Each end of a piezo stack is pressed by an adjusting screw in a titanium block. Datum: the crown of the stack's hardened dome, radius 3 mm, with x pointing outward along the axis. The block has an M3 x 0.35 thread from x 0.2 to x 3.0, and a frame wall stands at x 3.5. The screw must centre the dome and keep it captive even if the load vanishes for a moment. It is set from outside with a key, to within a few µm, and then locked, all before the block goes into the frame. It carries 126 N at rest and 500 N at worst. The stage works in vacuum, so no air may be trapped between screw and dome. Two go into every stage: 1,000 a year.

The inner end is a conical cup, 140° and 2.3 mm across. The dome settles in it on a ring 2.05 mm across and can't slip out sideways. With the dome seated, the cup's mouth reaches 0.23 mm past the crown.

The screw is 3 mm long, so it ends 0.23 mm inside the block and holds about 2.6 mm of thread. One degree of turn at 0.35 mm pitch moves it 1 µm, fine enough for the setting.

A 1.3 mm hexagon runs right through. It takes the key and vents the cup, and its corners, 1.5 mm across, stay inside the contact ring.

17-4PH is strong enough for the contact and needs no plating. Cup and thread are turned in one chucking so that they share an axis, then the hexagon is broached and the screw passivated.

The part in build123d (millimetres):

```python
"""Preload screw. Its cup centres an end piece's dome and keeps it captive; the key's hexagon runs through as a vent.

The origin is the centre of the cup's mouth, at x -0.23 from the dome's crown; the screw runs outward along -Z."""

from math import radians, tan
from build123d import *

EDGE = 0.2
PRELOAD_D = 3
PRELOAD_L = 3
PRELOAD_KEY = 1.3
CUP_D = 2.3
CUP_ANGLE = 140
CUP_DEPTH = CUP_D / 2 / tan(radians(CUP_ANGLE / 2))
UP = (Align.CENTER, Align.CENTER, Align.MIN)

with BuildPart() as screw:
    Cylinder(PRELOAD_D / 2, PRELOAD_L, rotation=(180, 0, 0), align=UP)
    chamfer(screw.edges().sort_by(Axis.Z)[-1], EDGE)
    with BuildSketch():
        RegularPolygon(PRELOAD_KEY / 2, 6, major_radius=False)
    extrude(amount=-PRELOAD_L, mode=Mode.SUBTRACT)
    Cone(CUP_D / 2, 0, CUP_DEPTH, rotation=(180, 0, 0), align=UP, mode=Mode.SUBTRACT)

result = screw.part
```
